Two of these stand crosswise between the decks of a quadcopter, so 4,000 a year. One is the end stop for the battery; the other closes the tail, where some owners will fit a board camera that needs a clear view 20 mm across through the middle.

Measured from the panel's centre: the decks' inner faces are 35 mm apart. Each deck has two slots at 10 mm either side, 2.2 mm wide, with 6.2 mm of straight length. The decks are 1.9 and 2 mm thick, and nothing may stick out beyond them. Posts on both sides leave 37.6 mm between them. The battery, 35 mm wide and 31 high, weighs 0.2 kg and can push squarely on the panel at 10 g, that is with 20 N.

The panel is a short beam between two decks. With 20 N spread over its 35 mm height, the moment is 20 × 35 / 8 = 88 N mm. A 20 × 20 mm window leaves 16 mm of the width, so 2 mm sheet sees 88 / (16 × 2² / 6) = 8 MPa. Phenolic laminate is ample, light and insulating, and it routs cleanly. The same panel serves in both places.

It is 36 mm wide, which leaves 0.8 mm to each post. Two tabs at top and bottom, 6 mm wide, drop into the slots with 0.2 mm of play. They are 1.7 mm long and end short of the decks' outer faces. The decks trap the panel, so it needs no screws.

A round cutter can't leave a sharp corner beside a tab, and a rounded one would hold the shoulder off the deck. So each tab has a 2.6 mm round relief on either side, and the shoulders seat flat.

CAD program (build123d, mm):

```python
"""Upright panel, drawn lying flat: x runs across the craft and y upward, both from the panel's centre; z is the thickness, from one face."""

from build123d import *

SIDES = (-1, 1)
CORNERS = [(-1, -1), (-1, 1), (1, 1), (1, -1)]  # the four tabs: left or right, bottom or top
DECK_T, BAY = 2, 35
WINDOW_R = 3
PANEL_W = 36
PANEL_R = 1
TAB_W = 6
TAB_L = 1.7
TAB_Y = 10
TAB_RELIEF = 2.6
PANEL_WINDOW = (20, 20)  # for a board camera's lens

with BuildPart() as panel:
    with BuildSketch():
        RectangleRounded(PANEL_W, BAY, PANEL_R)
        with Locations(*[(s * TAB_Y, 0) for s in SIDES]):
            RectangleRounded(TAB_W, BAY + 2 * TAB_L, PANEL_R / 4)
        with Locations(*[(i * TAB_Y + k * (TAB_W + TAB_RELIEF) / 2, j * BAY / 2) for i, j in CORNERS for k in SIDES]):
            Circle(TAB_RELIEF / 2, mode=Mode.SUBTRACT)  # lets the shoulders seat
        RectangleRounded(*PANEL_WINDOW, WINDOW_R, mode=Mode.SUBTRACT)
    extrude(amount=DECK_T)

result = panel.part
```
